- The outer wall of an air bladder that lines an arm tunnel and pushes a blood pressure cuff closed.
- It lies against the tunnel's bore: radius 78.8 mm at mid-length, narrowing to 78.0 at the end walls, which stand 147 mm apart.
- A hose connector joins it from outside at mid-length. The connector's curved flange is 12 mm across and 0.8 mm thick, and lies between this wall and the bore; its air passage is 2 mm.
- The bladder opens out along one line parallel to the axis, 90 degrees round from the connector. The cuff's own air hose, 5 mm across, comes in there at mid-length, through a 10 mm hole in the tunnel.
- The bladder's folding side walls join it all round its edge, on the inside.
- Air at up to 44 kPa, in and out at each measurement.
- One per machine, 3,000 a year.

The tunnel backs this wall up, so it has to be airtight and flexible rather than strong. I take 0.5 mm soft PVC film, which welds by radio frequency to the connector and to the side walls, and die-cut it flat.

The connector's flange sets the radius: 78.8 less 0.8 for the flange and 0.1 of play puts the film's outside at 77.9 mm. That also clears the narrow ends by 0.1 mm. The width is 146 mm, 1 mm less than the room between the end walls.

Rolled up, the film's ends stay 12 degrees apart, about 16 mm. They must not overlap, because there is no room for a second thickness at the ends of the bore. The cuff's hose also passes between them, and the gap clears its 10 mm hole by 3 mm on each side. The flat blank is about 472 mm long. The air hole is 3 mm, wider than the passage in the connector, and leaves a 4.5 mm ring under the flange for the weld.

The part in OpenSCAD (millimetres):

```openscad
// Outer bladder back, drawn rolled up about the tunnel's axis, z. One edge lies on z = 0, so mid-length is at z = 73; the opening is on +x and the air hole on +y.

$fn = 96;

NOZZLE_BORE = 3;
FILM = 0.5;  // soft PVC film
OUTER_BAG = [77.9, 146, 12, 20, 90];  // radius outside, width, gap between its ends in degrees, width of its pleat, angle of its nozzle

bag = OUTER_BAG;

inside = bag[0] - FILM;
thick = FILM;
wide = bag[1];
gap = bag[2];

// A strip rolled about z, from z = 0 up; its ends leave gap degrees open on +x.
module wrap(inside, thick, wide, gap) {
    rotate([0, 0, gap / 2])
        rotate_extrude(angle = 360 - gap, $fn = 360)
            translate([inside, 0])
                square([thick, wide]);
}

difference() {
    wrap(inside, thick, wide, gap);
    rotate([0, 0, bag[4]])
        translate([inside - 1, 0, wide / 2])
            rotate([0, 90, 0])
                cylinder(d = NOZZLE_BORE, h = 3);
}
```
